Two legs hold an 83 mm camera ball at its sides, which are flattened at x = ±30.8; one part should serve both. From the ball's centre, x runs along the pitch axis and s along the roll axis:

- Roll barrel, 37.6 mm in diameter, ending at s = 55.2: a slot 16 mm wide with its floor at s = 45, and side flats at x = 16.5. M2 screws come down at x = 9, y = ±4.7, and a 2.5 mm locating pin at x = 12.3, y = 4.4.
- Pitch bearing carrier: face at x = 31.4, 13 mm pilot, four M2 threads at 9.5 mm radius. In one leg the tail of a 2.5 mm stop pin runs on into the eye at s = 10; in the other the motor's leads come through in a 2 mm sleeve at s = -10.3.
- Circuit board: underside at x = 34.6, M1.6 screws at 12.6 mm radius.
- Clip-on cap: 38 mm skirt, four tabs at 15.7 mm radius, with barbs that reach in to 15.3 mm.
- A cable of two 1 mm cores runs hidden from barrel to pitch axis, under a 0.46 mm strip stuck to the leg's inner face. Near the eye a 2.8 mm sleeve, 4 mm long, grips it.
- The ball's bearings align the legs at assembly.
- Load: 100 N along x at the pitch axis.
- Yearly: 2,400.

I mill the leg from a block in four set-ups. Its inner face follows the ball at 42.6 mm radius, 1.1 mm clear, then runs straight past the ball's flat, 0.6 mm clear. A groove 3.4 mm wide, open toward the ball, takes the cable, so it is laid in rather than threaded.

The top is a tongue with 0.16 mm of play in the barrel's slot, and the shoulder stands 0.15 mm off the flat. Only the pin locates the leg, so it can settle to the bearings before the screws are tightened.

The lower end is a round eye, 37.8 mm across and 1.8 mm thick, with two raised lands for the board and four notches for the cap's catches. Beside the cable slot about 13 mm of width is left. There 100 N at a 20 mm lever gives roughly 290 MPa. 6061 yields at about 275, so the leg is 7075, at about 500.

CAD program (FreeCAD, mm):

```python
"""Fork leg."""

import math
import FreeCAD as App
import Part
from FreeCAD import Vector

M2 = 2
M2_CLEAR = 2.2
M2_SINK = 4.6
M16 = 1.6
PITCH_PIN_D = 2.5
PIN_PLAY = 0.05
DOWEL_D = 2.5
DOWEL_FIT = 0.02
CORNER = 1.7

PITCH_SCREWS, PITCH_LEADS = 9.5, 10.3  # hub: radius of its screws and of the lead hole
SLEEVE_HOLE = 2.5
TONGUE_SCREWS = [(x, y) for x in (-9, 9) for y in (-4.7, 4.7)]
TONGUE_DOWEL = (12.3, 4.4)
HUB_PILOT = 13
LAND = 1.4
LAND_R = 1.9
BARREL_R = 18.8
BARREL_END = 55.2
BARREL_FLAT = 16.5
FORK_R = 42.6  # inner face, round the ball
SLOT_W = 16
SLOT_S = 45
TONGUE_X = 3
TONGUE_PLAY = 0.16
SHOULDER_PLAY = 0.15  # between the barrel's flat and a leg, which its dowel alone locates
SHOULDER_X = BARREL_FLAT + SHOULDER_PLAY
STEP_X, STEP_S, STEP_W = 23.3, 48.3, 24.4
KNEE, ELBOW, TOE, TOE_TIP = (STEP_X, 41.3), (34.6, 34.7), (37.1, 22.5), (35.1, 20.3)
LEG_W, LUG_W, LUG_S, LUG_R, SEGMENT_W = 15.4, 8, 54.5, 2.5, 17
EYE_X, EYE_T, EYE_R, EYE_GRIP = 31.4, 1.8, 18.9, 0.9
EYE_NOTCH_R, EYE_NOTCH_ARC, EYE_REBATE = 15.6, 26, 0.6  # the cap's tabs catch in four notches, where the dome leaves them length to spring
HEEL = (EYE_X, math.sqrt(FORK_R**2 - EYE_X**2))
WAY_W, WAY_R, WAY_X, WAY_BEND, WAY_NOTCH = 3.4, 45.2, 34.2, 6.5, 11  # harness way
PITCH_PIN_R = 10
DRIVER_SCREWS = 12.6


def polar(r, angle):
    return (r * math.cos(math.radians(angle)), r * math.sin(math.radians(angle)))


def four(r, first=45):
    return [polar(r, first + 90 * k) for k in range(4)]


def plate(points, r, width):
    """A plate through the points (x, z), closed by an arc of radius r round the origin."""
    corners = [Vector(x, -width / 2, z) for x, z in points]
    mx, mz = points[0][0] + points[-1][0], points[0][1] + points[-1][1]
    scale = r / math.hypot(mx, mz)
    arc = Part.Arc(corners[-1], Vector(mx * scale, -width / 2, mz * scale), corners[0]).toShape()
    outline = Part.Wire(Part.makePolygon(corners).Edges + [arc])
    return Part.Face(outline).extrude(Vector(0, width, 0))


def round_edges(solid, radius, centres):
    """Fillet the edges that have their middles at the centres."""
    edges = [e for e in solid.Edges if any((e.CenterOfMass - c).Length < 0.01 for c in centres)]
    return solid.makeFillet(radius, edges)


def sector(inner, outer, middle, half, depth):
    """Part of a ring on the eye's inner face, half degrees to each side of middle, with rounded corners."""
    def at(r, angle):
        return Vector(EYE_X, *polar(r, angle))

    a, b = middle - half, middle + half
    outline = Part.Wire([
        Part.Arc(at(inner, a), at(inner, middle), at(inner, b)).toShape(),
        Part.LineSegment(at(inner, b), at(outer, b)).toShape(),
        Part.Arc(at(outer, b), at(outer, middle), at(outer, a)).toShape(),
        Part.LineSegment(at(outer, a), at(inner, a)).toShape(),
    ])
    solid = Part.Face(outline).extrude(Vector(depth, 0, 0))
    return solid.makeFillet(CORNER, [e for e in solid.Edges if e.BoundBox.XLength > depth / 2])


def slot(start, end, width, travel):
    """A slot between two centres, extruded along travel."""
    along = (end - start).normalize() * (width / 2)
    across = travel.cross(along).normalize() * (width / 2)
    outline = Part.Wire([
        Part.LineSegment(start + across, end + across).toShape(),
        Part.Arc(end + across, end + along, end - across).toShape(),
        Part.LineSegment(end - across, start - across).toShape(),
        Part.Arc(start - across, start - along, start + across).toShape(),
    ])
    return Part.Face(outline).extrude(travel)


def way_solid():
    """The harness way in a leg."""
    bend = (WAY_X, math.sqrt(WAY_R**2 - WAY_X**2))
    floor = TOE_TIP[1] - 1
    way = plate([(0, WAY_R), (0, floor), (WAY_X, floor), bend], WAY_R, WAY_W)
    return round_edges(way, WAY_BEND, [Vector(bend[0], 0, bend[1])])


DRIVER_HOLES = [(-DRIVER_SCREWS, 0), (DRIVER_SCREWS, 0)]

eye_out = EYE_X + EYE_T
tongue = (TONGUE_X, math.sqrt(FORK_R**2 - TONGUE_X**2))
contour = [tongue, (TONGUE_X, SLOT_S), (SHOULDER_X, SLOT_S), (SHOULDER_X, STEP_S), (STEP_X, STEP_S), KNEE, ELBOW, TOE, TOE_TIP,
           (eye_out, TOE_TIP[1]), (eye_out, 0), (EYE_X, 0), HEEL]
leg = plate(contour, FORK_R, STEP_W)
leg = round_edges(leg, 3.3, [Vector(x, 0, z) for x, z in (KNEE, HEEL)])
half = [(0, (SLOT_W - TONGUE_PLAY) / 2), (SHOULDER_X, (SLOT_W - TONGUE_PLAY) / 2), (SHOULDER_X, STEP_W / 2), (ELBOW[0], LEG_W / 2), (TOE[0], LEG_W / 2)]
points = [Vector(x, -y, 0) for x, y in half] + [Vector(x, y, 0) for x, y in half[::-1]]
leg = leg.common(Part.Face(Part.makePolygon(points + points[:1])).extrude(Vector(0, 0, STEP_S)))


# the leg completes the barrel's round, and carries a lug there
def on_barrel(y):
    return Vector(math.sqrt(BARREL_R**2 - y**2), y, STEP_S)


s, w = SEGMENT_W / 2, LUG_W / 2
m = (s + w) / 2
outline = Part.Wire(
    Part.makePolygon([on_barrel(s), Vector(SHOULDER_X, s, STEP_S), Vector(SHOULDER_X, -s, STEP_S), on_barrel(-s)]).Edges
    + [Part.Arc(on_barrel(-s), on_barrel(-m), on_barrel(-w)).toShape()]
    + Part.makePolygon([on_barrel(-w), Vector(BARREL_R, -w, STEP_S), Vector(BARREL_R, w, STEP_S), on_barrel(w)]).Edges
    + [Part.Arc(on_barrel(w), on_barrel(m), on_barrel(s)).toShape()]
)
segment = Part.Face(outline).extrude(Vector(0, 0, BARREL_END - STEP_S))
lug = Part.makeBox(STEP_X - BARREL_R, LUG_W, LUG_S - STEP_S, Vector(BARREL_R, -LUG_W / 2, STEP_S))
lug = round_edges(lug, LUG_R, [Vector((BARREL_R + STEP_X) / 2, y, LUG_S) for y in (-LUG_W / 2, LUG_W / 2)])
leg = leg.fuse(segment).fuse(lug).removeSplitter()

# the eye, with two lands for the board, and rebated notches for the cap's tabs
out = Vector(1, 0, 0)
leg = leg.fuse(Part.makeCylinder(EYE_R, EYE_T, Vector(EYE_X, 0, 0), out)).removeSplitter()
for y, z in DRIVER_HOLES:
    leg = leg.fuse(Part.makeCylinder(LAND_R, LAND, Vector(eye_out, y, z), out))
for floor, depth in ((EYE_NOTCH_R, EYE_T), (EYE_NOTCH_R - EYE_REBATE, EYE_T - EYE_GRIP)):
    for k in range(4):
        leg = leg.cut(sector(floor, EYE_R + CORNER, 45 + 90 * k, EYE_NOTCH_ARC / 2, depth))
    leg = leg.removeSplitter()

holes = [(0, 0, HUB_PILOT / 2)]
for y, z in four(PITCH_SCREWS):
    leg = leg.cut(Part.makeCone(M2_SINK / 2, 0, M2_SINK / 2, Vector(eye_out, y, z), -out))
    holes.append((y, z, M2_CLEAR / 2))
holes.append((0, -PITCH_LEADS, SLEEVE_HOLE / 2))
holes.append((0, PITCH_PIN_R, PITCH_PIN_D / 2 + PIN_PLAY))  # it bears the stop pin's tail
for y, z, r in holes:
    leg = leg.cut(Part.makeCylinder(r, 3, Vector(eye_out, y, z), -out))
for y, z in DRIVER_HOLES:
    leg = leg.cut(Part.makeCylinder(M16 / 2, LAND + 3, Vector(eye_out + LAND, y, z), -out))

# harness way
leg = leg.cut(way_solid()).removeSplitter()
middle = TOE_TIP[1] - 3
leg = leg.cut(slot(Vector(EYE_X, 0, middle - 3), Vector(EYE_X, 0, middle + 3), WAY_W, Vector(WAY_X - EYE_X, 0, 0))).removeSplitter()
end = WAY_NOTCH - WAY_W / 2
leg = leg.cut(slot(Vector(-end, 0, SLOT_S), Vector(end, 0, SLOT_S), WAY_W, Vector(0, 0, -3))).removeSplitter()

for x, y in TONGUE_SCREWS:
    if x > 0:
        leg = leg.cut(Part.makeCylinder(M2 / 2, 6, Vector(x, y, SLOT_S), Vector(0, 0, -1)))
leg = leg.cut(Part.makeCylinder((DOWEL_D - DOWEL_FIT) / 2, 6, Vector(*TONGUE_DOWEL, SLOT_S), Vector(0, 0, -1)))

result = leg.removeSplitter()
Part.show(result)
```
